The carrier's nose needs a shelf that carries its cover and hangs a safety scanner.

Datum is the centre line and the nose's front face; left is minus. The cover is 606 mm wide outside, with 30 mm corner radii, and stands on the shelf. A plinth supports it from below along a line 70 mm back, from −155 to the right flank; a bulkhead closes the rear at 220 mm. The scanner's head, 97 mm across, passes down at (−243, 62). Its bracket is held by two M4 screws at (−198.5, 122.1) and (−182.9, 106.5). Cover posts, 25 mm wide, stand at both flanks, centred 191.5 mm back. At the right flank an upright bar fills the corner outside 295 mm from 204 mm back.

Electrics on the floor below reach from −134 to +278 and from 92 to 216 mm back. They are wired and lifted out from above. Expect wet cleaning. Sixty a year.

A flat plate does the whole job, so I laser-cut it from 4 mm stainless 304 and tap the two M4 holes in a jig. It needs no folds, because plinth and bulkhead stiffen it once welded.

The outline follows the cover, with the same 30 mm corners, so the cover's edge is supported along front and flanks. The scanner's hole is 98 mm, half a millimetre clear of the head on each side. At least 11 mm of plate stays between that hole and the edge.

Behind the front strip I cut an opening from −135 to +280, starting 90 mm back and open to the bulkhead. The shelf then leaves the way up free for every unit on the floor. What remains on the right is an arm 23 mm wide that carries the cover post. Its rear corner is stepped in to 295 mm for the upright bar. The opening's front corners have a 10 mm radius.

CAD program (CadQuery, mm):

```python
"""Nose shelf."""

import cadquery as cq

WIDTH = 606
CORNER_R = 30
HALF = WIDTH / 2
NOSE_L = 224
SHELF_T = 4
WALL_T = 4
WALL_X = 295
NOSE_BULKHEAD_Y = NOSE_L - WALL_T
SHELF_OPENING = (-135, 280, 90)  # left, right, front
STRIP_W = 16
BACKING_RIM = 2
BACKING_W = STRIP_W + 2 * BACKING_RIM
SCANNER_AT = (-243, 62)
SCANNER_TURN = -45
SCANNER_HEAD_D = 97
SCANNER_BACK = 54
SCANNER_FOOT_SCREWS = [(-11, 20), (11, 20)]


def placed(place, points):
    """Where the points of a pattern fall in plan."""
    return [(place * cq.Location((x, y, 0))).toTuple()[0][:2] for x, y in points]


SCANNER = cq.Location((*SCANNER_AT, 0), (0, 0, 1), SCANNER_TURN)
SCANNER_FOOT = SCANNER * cq.Location((0, SCANNER_BACK, 0))


def backing_notch(length):
    """The shelf's corners in front of the upright bar at the right flank."""
    return [(HALF, length - BACKING_W), (WALL_X, length - BACKING_W)]


left, right, front = SHELF_OPENING
back = NOSE_BULKHEAD_Y
shelf = (
    cq.Workplane("XY")
    .polyline([
        (-HALF, 0),
        (HALF, 0),
        *backing_notch(NOSE_L),
        (WALL_X, back),
        (right, back),
        (right, front),
        (left, front),
        (left, back),
        (-HALF, back),
    ])
    .close()
    .extrude(SHELF_T)
    .edges("|Z")
    .filter(lambda e: abs(e.Center().y - front) < 0.01)
    .fillet(10)
    .edges("|Z and <Y")
    .fillet(CORNER_R)
)
shelf = (
    shelf.faces(">Z")
    .workplane(origin=(0, 0, 0))
    .pushPoints([SCANNER_AT])
    .hole(SCANNER_HEAD_D + 1)
)
shelf = (
    shelf.faces(">Z")
    .workplane(origin=(0, 0, 0))
    .pushPoints(placed(SCANNER_FOOT, SCANNER_FOOT_SCREWS))
    .hole(4)
)

result = shelf
```
